- Closes the rear of a servo motor, centres the shaft's rear bearing and carries brake and encoder.
- Datum: the housing's rear rim, Z = 0, with Z outward. The housing bore is 200; its outside is 244 over four flats and 266 over the corners.
- Bearing 6204 (20 × 47 × 14) starts at Z −4. It must float, pushed by a wave washer 1.4 high.
- Brake: three M6 screws on a 132 circle at 90°, 210° and 330° against a face at Z −4; 46 N m.
- Four M10 screws pass through the whole motor on a 240 circle at 37°, 127° and so on. The housing has M8 threads on the same circle at 53°, 143° and so on.
- Encoder seat at Z 20: two M3 on a 46 circle at 0° and 180°. A cap over it: four M4 on a 102 circle at 45°, 135° and so on. The cap's terminal box, 74 wide with 7 mm walls, reaches out to Y −95 and covers the leads and the earth screw.
- Motor leads pass at (−18, −79); an earth screw is needed beside them.
- Dry inside, dusty outside. 800 a year.

Nearly every fit here is round and must share one axis, so the shield is turned from a sawn disc of 6061-T6. Flats and holes follow on the mill.

A spigot of 199.9, 4 long, centres it in the housing. Liquid sealant on the housing's rim and under the cap keeps the dust out. The plate behind is 20 thick, which puts the encoder seat at Z 20. The bearing seat is 47.03, a slide fit, and 15.4 deep: 14 for the bearing and 1.4 for the washer. The shoulder behind it has a 36 bore for the shaft.

The brake's 46 N m on three screws at 66 mm radius gives 46 / (3 × 0.066) = 232 N each, little for M6 threads 12 deep.

The M10 and M8 heads sink 8 mm into 18 mm counterbores, which leaves 12 mm of plate under them. The outline repeats the housing's four flats and round corners. A 14 mm hole passes the leads, with an M4 earth thread near it.

The part in build123d (millimetres):

```python
"""End shield. Z runs outward from the motor's front face: the housing's rear rim, the brief's Z = 0, lies at Z = 170 here."""

import functools
import math
from typing import NamedTuple
from build123d import *

X = Vector(1, 0, 0)
Z = Vector(0, 0, 1)
CUT, KEEP = Mode.SUBTRACT, Mode.INTERSECT
PITCH = {3: 0.5, 4: 0.7, 5: 0.8, 6: 1, 8: 1.25, 10: 1.5, 12: 1.75, 16: 2, 20: 2.5, 24: 3}
CLEAR = {3: 3.4, 4: 4.5, 5: 5.5, 6: 6.6, 8: 9, 10: 11, 12: 13.5, 16: 17.5, 24: 26}
SINK = {4: 8, 5: 10, 6: 11, 8: 15, 10: 18, 12: 20, 16: 26, 24: 40}  # counterbores
KEY = {12: (4, 4, 2.5), 16: (5, 5, 3), 19: (6, 6, 3.5), 24: (8, 7, 4), 25: (8, 5, 3.1), 28: (8, 7, 4), 35: (10, 8, 5), 50: (14, 6, 4)}  # shaft: width, height, depth in it; DIN 6885-1, and the low DIN 6885-3 on the hollow 25 and 50
BALL = {"6001": (12, 28, 8), "3201": (12, 32, 15.9), "6204": (20, 47, 14), "6005": (25, 47, 12), "6805": (25, 37, 7), "6901": (12, 24, 6), "6208": (40, 80, 18)}
SEAT = {size: d + (0.02 if size in ("6005", "6805", "6901") else -0.02) for size, (_, d, _) in BALL.items()}  # bores for outer rings: 0.02 over for a slip fit, 0.02 under for a press fit
LEAD = 0.5  # lead-in chamfer


class Holes(NamedTuple):
    """Like holes: the way out of the metal, their mouths, diameter and depth. kind: clear, tap or ream; sink: a counterbore's diameter and depth; fine: a fine thread's pitch."""
    out: Vector
    spots: list
    d: float
    depth: float
    kind: str = "clear"
    through: bool = False
    sink: tuple = ()
    fine: float = 0

    @property
    def pitch(self):
        return self.fine or PITCH.get(self.d, 0)

    @property
    def drill(self):
        return {"tap": round(self.d - self.pitch + 0.01, 1), "ream": round(self.d, 1) - 0.15}.get(self.kind, self.d)

    @property
    def drilled(self):
        return self.depth + (3 * self.pitch if self.kind == "tap" else 1.5 if self.kind == "ream" else 0) * (not self.through)


class Bore(NamedTuple):
    """A stepped bore: the way out of the metal, its mouth, and each step's diameter and depth from the mouth."""
    out: Vector
    at: tuple
    steps: list
    through: bool = False


def tapped(out, spots, d, depth, through=False, fine=0):
    return Holes(out, spots, d, depth, "tap", through, fine=fine)


def passing(out, spots, d, depth, sunk=0):
    return Holes(out, spots, CLEAR[d], depth, "clear", True, (SINK[d], sunk) if sunk else ())


def polar(r, angle):
    return r * math.cos(math.radians(angle)), r * math.sin(math.radians(angle))


def circle_z(pcd, count, z, first=0, x=0, y=0):
    return [(x + u, y + v, z) for u, v in (polar(pcd / 2, first + 360 * k / count) for k in range(count))]


def level(spots, **new):
    """The same spots at another x, y or z."""
    return [tuple(new.get(name, v) for name, v in zip("xyz", spot)) for spot in spots]


def rounded(corners):
    """A face inside (x, y) or (x, y, radius) corners."""
    if isinstance(corners, Face):
        return corners
    points, path = [Vector(*c[:2]) for c in corners], []
    for k, corner in enumerate(corners):
        p, r = points[k], corner[2] if len(corner) > 2 else 0
        a, b = (points[k - 1] - p).normalized(), (points[(k + 1) % len(points)] - p).normalized()
        half = math.radians(a.get_angle(b)) / 2
        path.append((p + a * (r / math.tan(half)), p + (a + b).normalized() * (r / math.sin(half) - r), p + b * (r / math.tan(half))) if r else (p, p, p))
    return closed(path)


def wrapped(circles):
    """A face inside a band drawn anticlockwise round (x, y, radius) circles; a negative radius is a hollow."""
    normals = [math.degrees(math.atan2(b[1] - a[1], b[0] - a[0]) - math.acos((a[2] - b[2]) / math.dist(a[:2], b[:2]))) for a, b in zip(circles, [*circles[1:], circles[0]])]
    path = []
    for k, (x, y, r) in enumerate(circles):
        turn = (normals[k] - normals[k - 1]) % 360 - 360 * (r < 0)
        path.append(tuple(Vector(x, y) + Vector(*polar(r, normals[k - 1] + turn * f)) for f in (0, 0.5, 1)))
    return closed(path)


def closed(path):
    """A face from arcs (start, middle, end) joined by lines."""
    edges = []
    for arc, after in zip(path, [*path[1:], path[0]]):
        if (arc[0] - arc[2]).length > 1e-6:
            edges.append(Edge.make_three_point_arc(*arc))
        if (arc[2] - after[0]).length > 1e-6:
            edges.append(Edge.make_line(arc[2], after[0]))
    return Face(Wire(edges))


def oblong(x0, y0, x1, y1, r=0):
    return [(x0, y0, r), (x1, y0, r), (x1, y1, r), (x0, y1, r)]


def layer(face, z0, z1, mode=Mode.ADD):
    """Extrudes an outline in x and y from z0 to z1."""
    add(Solid.extrude(Pos(0, 0, z0) * face, Z * (z1 - z0)), mode=mode)


def spun(points, plane=Plane.XY):
    """The solid of revolution of (radius, z) points."""
    return plane * Solid.revolve(Face(Wire.make_polygon([(r, 0, z) for r, z in points])), 360, Axis.Z)


def contour(steps, inside=False):
    """(radius, z) points along (diameter, from, to) steps, with a lead-in at each edge that stands out. A pair of diameters makes a cone."""
    ends = [[(d / 2, z) for d, z in zip(size if isinstance(size, tuple) else (size, size), span)] for size, *span in steps]
    way, points = -1 if inside else 1, []
    for k, ((r0, z0), (r1, z1)) in enumerate(ends):
        first = r0 and (k == 0 or way * (r0 - ends[k - 1][1][0]) > 1.5 * LEAD)
        last = r1 and (k == len(ends) - 1 or way * (r1 - ends[k + 1][0][0]) > 1.5 * LEAD)
        points += [(r0 - way * LEAD, z0), (r0, z0 + LEAD)] if first else [(r0, z0)]
        points += [(r1, z1 - LEAD), (r1 - way * LEAD, z1)] if last else [(r1, z1)]
    return [p for k, p in enumerate(points) if k == 0 or p != points[k - 1]]


def turned(outside, inside=()):
    """Revolves a piece from the steps of its outside and of its bore."""
    bore = contour(inside, True) if inside else [(0, outside[0][1]), (0, outside[-1][2])]
    with BuildSketch(Plane.XZ) as section:
        Polygon(*contour(outside), *bore[::-1], align=None)
    revolve(section.sketch, Axis.Z)


def machined(*features):
    """Cuts holes, bores and keyways."""
    for f in features:
        if isinstance(f, Holes):
            over = 0.5 * f.through
            shape = [(f.sink[0] / 2, 0), (f.sink[0] / 2, -f.sink[1]), (f.d / 2, -f.sink[1])] if f.sink else [(f.d / 2, 0)]
            shape += [(f.d / 2, -f.depth), (f.drill / 2, -f.depth), (f.drill / 2, -f.drilled)] if f.kind == "tap" and not f.through else [(f.d / 2, -f.drilled - over)]
            add([spun([(0, 0), *shape, (0, shape[-1][1])], Plane(spot, z_dir=f.out)) for spot in f.spots], mode=CUT)
        elif isinstance(f, Bore):
            shape, top = [(0, 0)], 0
            for d, depth in f.steps:
                shape, top = shape + [(d / 2 + LEAD, -top), (d / 2, -top - LEAD), (d / 2, -depth)], depth
            add(spun([*shape, (0, -top)], Plane(f.at, z_dir=f.out)), mode=CUT)
        else:
            add(key_shape(f, 1), mode=CUT)


def key_shape(way, over=0):
    w, h, deep = KEY[way.d]
    plane = Plane((way.d / 2 - deep, 0, 0), x_dir=Z, z_dir=X)
    return Solid.extrude(plane * wrapped([(way.z0 + w / 2, 0, w / 2), (way.z1 - w / 2, 0, w / 2)]), X * (h + over))


def plain(make):
    """Lets a function that only lists features return the piece that they build."""
    @functools.cache
    @functools.wraps(make)
    def piece(*sizes):
        with BuildPart() as part:
            make(*sizes)
        return part.part
    return piece


class Motor(NamedTuple):
    flats: float
    corners: float
    length: float  # to the outside of the end shield
    spigot: tuple  # diameter, length
    shaft: tuple  # diameter, length
    stator: tuple  # outside, bore, from, to, end windings
    brake: tuple  # diameter, from, to
    cap: tuple  # diameter, height
    screws: Holes


MOTOR_SCREW_R, SHIELD_Z = 120, 170
SHOULDER_MOTOR = Motor(244, 266, 190, (129.92, 6), (35, 56), (200, 140, 38, 88, 12), (148, 102, 166), (116, 93), Holes(Z, circle_z(2 * MOTOR_SCREW_R, 4, 190, 37), CLEAR[10], 20, "clear", True, (SINK[10], 8)))
SHIELD_SCREWS = Holes(Z, circle_z(2 * MOTOR_SCREW_R, 4, SHOULDER_MOTOR.length, 53), CLEAR[8], 20, "clear", True, (SINK[10], 8))
HOUSING_BORE = [(62, -6, 4), (SEAT["6208"], 4, 22), (192, 22, 38), (200, 38, SHIELD_Z)]
BRAKE_HOLES = passing(-Z, circle_z(132, 3, SHOULDER_MOTOR.brake[1], 90), 6, 64, 4)
ENCODER_HOLES = passing(Z, circle_z(46, 2, 4), 3, 4)
CAP_HOLES = passing(Z, circle_z(102, 4, SHOULDER_MOTOR.cap[1], 45), 4, SHOULDER_MOTOR.cap[1], 41)
MOTOR_LEADS = (-18, -79)  # their way through the end shield
WAVE_WASHER = (39, 46.5, 1.4)  # bore, outside, working height
END_SHIELD = ([(HOUSING_BORE[-1][0] - 0.1, SHIELD_Z - 4, SHIELD_Z), (SHOULDER_MOTOR.corners, SHIELD_Z, SHOULDER_MOTOR.length)],
              [(BALL["6204"][1] + 0.03, SHIELD_Z - 4, SHIELD_Z + 10 + WAVE_WASHER[2]), (36, SHIELD_Z + 10 + WAVE_WASHER[2], SHOULDER_MOTOR.length)])  # the rear bearing floats
SHIELD_HOLES = {
    "brake": tapped(-Z, level(BRAKE_HOLES.spots, z=SHOULDER_MOTOR.brake[2]), 6, 12),
    "mount": SHOULDER_MOTOR.screws,
    "housing": SHIELD_SCREWS,
    "leads": Holes(Z, [(*MOTOR_LEADS, SHOULDER_MOTOR.length)], 14, 24, through=True),
    "earth": tapped(Z, [(20, -62, SHOULDER_MOTOR.length)], 4, 8),
    "encoder": tapped(Z, level(ENCODER_HOLES.spots, z=SHOULDER_MOTOR.length), 3, 5),
    "cap": tapped(Z, level(CAP_HOLES.spots, z=SHOULDER_MOTOR.length), 4, 10),
}


def square(motor):
    return rounded(oblong(*(s * motor.flats / 2 for s in (-1, -1, 1, 1))))


@plain
def make_end_shield():
    turned(*END_SHIELD)
    layer(square(SHOULDER_MOTOR), 0, SHOULDER_MOTOR.length, mode=KEEP)
    machined(*SHIELD_HOLES.values())


result = make_end_shield()
```
